This part throttles the air that brakes a pneumatic piston at the end of its stroke. The user sets it with a key.

- Datum: the end cap's full width; its drafted side face lies 0.4 mm deeper here. The part lies in a stepped hole: 4.8 mm bore from 4.8 to 15 mm deep, M4 × 0.5 thread to 22, 3.5 mm bore to 26.5, then a 2.8 mm hole whose edge is the seat.
- Air enters from a 2 mm hole at 24.3 mm and leaves through the seat.
- A retaining ring, with its inner face 4.7 mm deep, limits the outward travel. A 2 mm hexagon key passes through it.
- An O-ring 3 × 1 seals it in the 4.8 bore.
- Fully open, it should pass at least as much as the 2 mm hole; it must also shut.
- Pressure peaks near 42 bar. 6,000 a year.

A fine setting needs a slim cone on a fine thread. The cone narrows from 3.2 to 1.8 mm over 3.5 mm, so one turn of 0.5 mm changes the gap at the seat by only 0.1 mm. The needle shuts just under four turns in from its middle setting and meets the retainer three turns out. There its tip stands 0.9 mm short of the seat, and the tightest place is the mouth of the 2 mm hole, where the cone still stands. It is 2.36 mm thick there in the 3.5 mm bore, and the 0.57 mm left around the mouth's 6.3 mm rim gives about 3.6 mm², against 3.1 mm² for the hole. That is why the cone begins 17.5 mm from the outer end: 1 mm further in, it would leave only 0.37 mm, or about 2.3 mm². The head is 6 mm long, so it stops 0.9 mm short of the step at 15 mm when the needle is shut; a 7 mm head would strike the step first.

It is turned from brass C360, which cuts clean threads this small and runs well in an aluminium cap. The socket, 2 mm across flats, is drilled and broached.

The 4.7 mm head guides the needle in its bore. Its groove has a 3.15 mm root, which squeezes the 1 mm O-ring by 17%; that friction also holds the setting. The groove lies 4.5 mm from the outer end, so the ring stays inside the bore over the whole travel, and the socket ends before the groove begins. At 42 bar the air pushes outward with 76 N, which the thread carries, even fully open with 2.8 mm of it engaged.

The part in build123d (millimetres):

```python
"""Cushion needle. z = 0 is its outer end, 6.2 mm deep from the cap's full width at the middle setting; -Z points into the cap."""

from collections import namedtuple
from math import radians, tan
from build123d import *

Thread = namedtuple("Thread", "d pitch core")
M4_FINE = Thread(4, 0.5, 3.5)
DRILL_POINT = 140
NEEDLE_HEAD, NEEDLE_HEAD_L, NEEDLE_KEY, NEEDLE_SOCKET = 4.7, 6, 2, 2
NEEDLE_GROOVE_D, NEEDLE_GROOVE_W, NEEDLE_GROOVE_AT = 3.15, 1.5, 4.5  # for an O-ring 3 x 1
NEEDLE_NECK, NEEDLE_NECK_L, NEEDLE_THREAD_END, NEEDLE_CONE_AT, NEEDLE_L, NEEDLE_TIP = 3.2, 1.1, 13.5, 17.5, 21, 1.8  # fully open, the cone leaves a gap of 0.57 mm at the mouth of the 2 mm hole


def upward(face):
    return face if face.normal_at().Z > 0 else -face


def outline(corners):
    """A face from corners (x, y) or (x, y, radius)."""
    with BuildSketch(mode=Mode.PRIVATE) as sketch:
        with BuildLine():
            Polyline(*[c[:2] for c in corners], close=True)
        make_face()
        for x, y, r in (c for c in corners if len(c) > 2):
            fillet(sketch.vertices().sort_by_distance((x, y, 0))[0], r)
    return upward(sketch.sketch.face())


def turned(profile):
    """A body of revolution about Z from corners (radius, z)."""
    with BuildPart(mode=Mode.PRIVATE) as body:
        revolve(Plane.XZ * outline(profile), Axis.Z)
    return body.part


def bore(places, *steps, lead=0.0, point=DRILL_POINT):
    """Cuts a stepped hole down the -Z of each place. steps: (diameter, depth); the last ends in a drill's point of that angle."""
    profile, top = [(0, 0.5), (steps[0][0] / 2 + lead, 0.5), (steps[0][0] / 2 + lead, 0)], lead
    for d, depth in steps:
        profile += [(d / 2, -top)] * (top > 0) + [(d / 2, -depth)]
        top = depth
    tool = turned(profile + [(0, -top - round(steps[-1][0] / 2 / tan(radians(point / 2)), 6))])
    add([place * tool for place in places], mode=Mode.SUBTRACT)


def socket(key, depth, z=0):
    """Sinks a hexagon socket down from z."""
    with BuildSketch(Plane.XY.offset(z), mode=Mode.PRIVATE) as hexagon:
        RegularPolygon(key / 2, 6, major_radius=False)
    extrude(Pos(0, 0, z) * hexagon.sketch_local.face(), depth, dir=(0, 0, -1), mode=Mode.SUBTRACT)


head, root, neck = NEEDLE_HEAD / 2, NEEDLE_GROOVE_D / 2, NEEDLE_NECK / 2
a, b, c = NEEDLE_GROOVE_AT - NEEDLE_GROOVE_W / 2, NEEDLE_GROOVE_AT + NEEDLE_GROOVE_W / 2, NEEDLE_HEAD_L + NEEDLE_NECK_L
with BuildPart() as needle:
    add(turned([(0, 0), (head, 0), (head, -a), (root, -a), (root, -b), (head, -b), (head, -NEEDLE_HEAD_L), (neck, -NEEDLE_HEAD_L), (neck, -c), (M4_FINE.d / 2, -c),
                (M4_FINE.d / 2, 0.4 - NEEDLE_THREAD_END), (neck, -NEEDLE_THREAD_END), (neck, -NEEDLE_CONE_AT), (NEEDLE_TIP / 2, -NEEDLE_L), (0, -NEEDLE_L)]))
    socket(NEEDLE_KEY, NEEDLE_SOCKET)
    bore([Location()], (NEEDLE_KEY, NEEDLE_SOCKET + 0.5))

result = needle.part
```
